- Back half of a wall-hung EV charger's control box; 30,000 a year.
- Datum: centre of the wall face, y up, z outwards.
- Lid meets it at z = 46: half-height 133.5; half-widths 49 (top), 60 (y 19 to -44), 53.5 (bottom). Its groove, 1.4 to 3.4 in from the edge and 3.4 deep, holds a 2.4 gasket.
- Lid inserts M3: (±36.5, 119), (±46.5, -12), (±40, -119), each with an O-ring 4 x 1.5.
- Lid ribs need props at x = ±42.5.
- Board 80 x 184 x 1.6, top z = 12, screws (±35, ±85); slots 2 x 26.5 at (-21, ±73) part live from neutral.
- Cables: 11 (top, z = 14), 15 (bottom, z = 34); grommet holes 15 and 19. Saddles at y = ±119, screws 31 apart, feet at z = 14 and 36.
- Wall screws 4.2, heads 8: (±24, 106.5), (0, -99.5). Welded covers, 20.5 across, at z = 8.5, centred 3.5 lower.
- Pull 160 N; wheel 0.22 MPa; IP54.

The shell must seal, anchor two cables and bear a wheel from either side. I mould it in PC-ABS V0 with 3 mm walls that lean in 3 mm towards the back, which also frees the tool.

A tongue 1.5 high enters the lid's groove and leaves the gasket 1.9 mm, a squeeze of a fifth. The case screws sit in wells from behind, with a pocket 1.15 deep for each O-ring.

Two long walls at x = ±42.5 end 0.1 below the seam and prop the lid. Sixteen cross ribs, 5 mm high, stiffen the floor.

Each cable lies in two cradles, the outer one raised 1 mm to bite. Webs take the pull from the saddle bosses towards the end wall. The tall bosses are cored from the back against sinks.

Fins 1.8 thick at the foot rise through the board's slots between the live and neutral lugs. Each keyhole stands inside a ring that its cover closes.

The model, in FreeCAD:

```python
"""Rear shell."""

import FreeCAD as App
import Part
from FreeCAD import Vector
from math import radians, sqrt, tan

WALL, RIB, DRAFT = 3, 1.4, 0.6
PILOT_HOLE = 2.3
BOSS_D = 6.4
PILOT_DEPTH = 8.4
CORD_D, LEAD_D = 11, 15
BOX_HALF = (49, 60, 53.5)
BOX_END, END_BOW, WAIST_Y, BOX_CORNER = 133.5, 3, (19, -44), 7
SEAM_Z = 46
BACK_TAPER = 3
TONGUE_IN = 1.6
TONGUE_H = 1.5
CASE_SCREWS = [(side * x, y) for x, y in ((36.5, 119), (46.5, -12), (40, -119)) for side in (-1, 1)]
CASE_SEAT_Z, CASE_WELL_D = SEAM_Z - 4, 6.4
SEAL_CORD = 1.5
SCREW_SEAL = 4
SEAL_POCKET = 1.15
INNER_WALL_X, RIB_Y = 42.5, (-79, -57, -35, 11, 41, 70)
FLOOR_RIBS, FLOOR_RIB_TOP = (*RIB_Y, -68, -46, -24, -12, 0, 21, 31, 50, 58, 79), 8
KEYHOLES, KEYHOLE_DROP, KEYHOLE_RING, KEYHOLE_TOP = [(-24, 103), (24, 103), (0, -103)], 7, (17, 20.5), 8.5
ENTRIES = [(1, 14, CORD_D), (-1, 34, LEAD_D)]  # which end, distance from the wall, cable
GROMMET_WALL = 2
CLAMP_Y = 119
CLAMP_RISE = 4.5
CLAMP_PITCH = 31
CLAMP_PILOT = 10.5
TOOTH_PITCH = 3.2
CLAMP_BITE = 1
BOARD_T = 1.6
POWER_TOP = 12
POWER_SCREWS = [(x, y) for y in (-85, 85) for x in (-35, 35)]
POWER_RESTS = [(-2, y) for y in (-58, 0, 58)]
POLE_X, TERMINAL_Y = {"L": -31, "N": -11, "PE": 29}, 69
TERMINAL_H = 7
BARRIERS = [((POLE_X["L"] + POLE_X["N"]) / 2, end * (TERMINAL_Y + 4)) for end in (1, -1)]
BARRIER = (1.8, 24)
BARRIER_TOP = POWER_TOP + TERMINAL_H + 6
END_WALL = 2.5


def widening(length):
    """What draft adds to a diameter over this length."""
    return 2 * abs(length) * tan(radians(DRAFT))


def post(x, y, d, root, tip):
    """A drafted boss or cored hole along z, d across at its tip."""
    length = abs(tip - root)
    return Part.makeCone((d + widening(length)) / 2, d / 2, length, Vector(x, y, root), Vector(0, 0, tip - root))


def rod(x, y, d, z0, z1):
    return Part.makeCylinder(d / 2, z1 - z0, Vector(x, y, z0))


def block(x, y, width, height, z0, z1):
    """A rib or pocket that narrows from z0 to z1."""
    w, h, inset = width / 2, height / 2, widening(z1 - z0) / 2
    body = Part.makeWedge(-w, z0, -h, inset - h, inset - w, w, z1, h, h - inset, w - inset)
    body.rotate(Vector(0, 0, 0), Vector(1, 0, 0), 90)  # a wedge narrows along y
    body.translate(Vector(x, y, 0))
    return body


def slot(length, d):
    """A slot along y, length between the centres of its ends."""
    r, h = d / 2, length / 2
    a, b, c, e = Vector(r, -h, 0), Vector(r, h, 0), Vector(-r, h, 0), Vector(-r, -h, 0)
    curves = [
        Part.LineSegment(a, b),
        Part.Arc(b, Vector(0, h + r, 0), c),
        Part.LineSegment(c, e),
        Part.Arc(e, Vector(0, -h - r, 0), a),
    ]
    return Part.Face(Part.Wire([curve.toShape() for curve in curves]))


def corner(half, end, waist, r):
    """The rounding between a bowed end and a side: its start on the bow, middle and end on the side."""
    bow_r = (half**2 + END_BOW**2) / (2 * END_BOW)
    bow_centre = Vector(0, end - bow_r, waist.z)
    tip = Vector(half, end - END_BOW, waist.z)
    along = (waist - tip).normalize()
    inward = Vector(along.y, -along.x, 0)
    start = tip + inward * r
    reach = start - bow_centre
    b = reach.dot(along)
    t = -b - sqrt(b**2 - reach.dot(reach) + (bow_r - r) ** 2)
    centre = start + along * t
    outward = (centre - bow_centre).normalize()
    return [bow_centre + outward * bow_r, centre + (outward - inward).normalize() * r, tip + along * t]


def outline(inset, z):
    top, waist, bottom = (half - inset for half in BOX_HALF)
    end = BOX_END - inset
    r = max(BOX_CORNER - inset, 2)
    upper = corner(top, end, Vector(waist, WAIST_Y[0], z), r)
    lower = [Vector(p.x, -p.y, z) for p in corner(bottom, end, Vector(waist, -WAIST_Y[1], z), r)]
    right = upper + [Vector(waist, y, z) for y in WAIST_Y] + lower[::-1]
    left = [Vector(-p.x, p.y, z) for p in reversed(right)]
    curves = []
    for side, other, y in ((right, left, -end), (left, right, end)):
        curves += [
            Part.Arc(*side[:3]),
            Part.LineSegment(side[2], side[3]),
            Part.LineSegment(side[3], side[4]),
            Part.LineSegment(side[4], side[5]),
            Part.Arc(*side[5:]),
            Part.Arc(side[7], Vector(0, y, z), other[0]),
        ]
    return Part.Wire([curve.toShape() for curve in curves])


def box_body(*levels):
    return Part.makeLoft([outline(*level) for level in levels], True, True)


def seam_band(outer, inner, z, height):
    outside, hollow = (Part.Face(outline(inset, z)).extrude(Vector(0, 0, height)) for inset in (outer, inner))
    return outside.cut(hollow)


CLAMPS = [(0, end * CLAMP_Y, z + d / 2 - CLAMP_BITE - CLAMP_RISE) for end, z, d in ENTRIES]
INNER_WALLS, INNER_WALL_LENGTH = [(side * INNER_WALL_X, (RIB_Y[0] + RIB_Y[-1]) / 2) for side in (-1, 1)], RIB_Y[-1] - RIB_Y[0] + 4

ribs, hollows = [], []
for x, y in INNER_WALLS:  # they prop the lid's ribs under a car's wheel
    ribs.append(block(x, y, RIB + 1, INNER_WALL_LENGTH, 1, SEAM_Z - 0.1))
for side in (-1, 1):
    for y in RIB_Y:
        ribs.append(block(side * (INNER_WALL_X + 10), y, 20, RIB + 0.8, 1, SEAM_Z - 4))
for y in FLOOR_RIBS:  # they bear the wheel when the box lies on its face
    ribs.append(block(0, y, 2 * BOX_HALF[1], RIB + 0.8, 1, FLOOR_RIB_TOP))
for x, y in BARRIERS:  # they rise through the board between the live and neutral lugs
    ribs.append(block(x, y, *BARRIER, 1, BARRIER_TOP))
for x, y in CASE_SCREWS:
    ribs.append(block(x + (9 if x > 0 else -9), y, 12, RIB + 0.8, 1, SEAM_Z - 4))
    ribs.append(post(x, y, CASE_WELL_D + 3.6, 1, SEAM_Z))
for x, y in POWER_SCREWS:
    ribs.append(post(x, y, BOSS_D, 1, POWER_TOP - BOARD_T))
for x, y in POWER_RESTS:
    ribs.append(post(x, y, 2.5, 1, POWER_TOP - BOARD_T))
for x, y in KEYHOLES:
    ribs.append(post(x, y, KEYHOLE_RING[1], 1, KEYHOLE_TOP))
    hollows.append(post(x, y, KEYHOLE_RING[0], KEYHOLE_TOP, 1))
for (end, z, d), (_, y, seat) in zip(ENTRIES, CLAMPS):
    for way, bite in ((end, CLAMP_BITE), (-end, 0)):  # two cradles, each as wide as its cable
        tooth_y = y + way * TOOTH_PITCH
        ribs.append(block(0, tooth_y, CLAMP_PITCH, RIB + 1, 1, seat - 1))
        cradle = slot(d, d).extrude(Vector(0, 0, 2 * RIB))
        cradle.rotate(Vector(0, 0, 0), Vector(1, 0, 0), 90)
        cradle.translate(Vector(0, tooth_y + RIB, z + d / 2 + bite))
        hollows.append(cradle)
    for x in (-CLAMP_PITCH / 2, CLAMP_PITCH / 2):
        ribs.append(post(x, y, BOSS_D, 1, seat))
        # webs that take the cable's pull to the end wall
        ribs.append(block(x, y + end * 8, RIB + 0.8, 16, 1, seat - 1))
inside = ribs[0].multiFuse(ribs[1:]).cut(hollows)
inside = inside.common(box_body((BACK_TAPER + 1, 0), (1, SEAM_Z)))

shell = box_body((BACK_TAPER, 0), (0, SEAM_Z))
shell = shell.makeFillet(2.5, [e for e in shell.Edges if e.CenterOfMass.z < 0.01])
shell = shell.cut(box_body((WALL + BACK_TAPER * (1 - WALL / SEAM_Z), WALL), (WALL, SEAM_Z)))
shell = shell.fuse(seam_band(TONGUE_IN, WALL, SEAM_Z, TONGUE_H))
shell = shell.fuse(inside).removeSplitter()

holes = []
for x, y in CASE_SCREWS:
    holes.append(post(x, y, CASE_WELL_D, 0, CASE_SEAT_Z))
    holes.append(rod(x, y, 3.4, CASE_SEAT_Z, SEAM_Z))
    holes.append(rod(x, y, SCREW_SEAL + 2 * SEAL_CORD + 0.2, SEAM_Z - SEAL_POCKET, SEAM_Z))
for x, y in POWER_SCREWS:
    holes.append(rod(x, y, PILOT_HOLE, POWER_TOP - BOARD_T - PILOT_DEPTH, POWER_TOP - BOARD_T))
for _, y, seat in CLAMPS:
    for x in (-CLAMP_PITCH / 2, CLAMP_PITCH / 2):
        holes.append(post(x, y, PILOT_HOLE - 0.1, seat, seat - CLAMP_PILOT))
        if seat > CLAMP_PILOT + WALL:  # tall bosses are cored from the back
            holes.append(post(x, y, BOSS_D - 2.6, 0, seat - CLAMP_PILOT - END_WALL))
for end, z, d in ENTRIES:
    # the middle of an end wall where a cable passes
    y = end * (BOX_END - WALL / 2 - BACK_TAPER * (1 - z / SEAM_Z))
    holes.append(Part.makeCylinder(d / 2 + GROMMET_WALL, 2 * WALL, Vector(0, y - WALL, z), Vector(0, 1, 0)))
for x, y in KEYHOLES:
    holes.append(slot(KEYHOLE_DROP, 4.4).extrude(Vector(0, 0, WALL)).translated(Vector(x, y, 0)))
    holes.append(Part.makeCylinder(4.4, WALL, Vector(x, y - KEYHOLE_DROP / 2, 0)))

result = shell.cut(holes).removeSplitter()
Part.show(result)
```
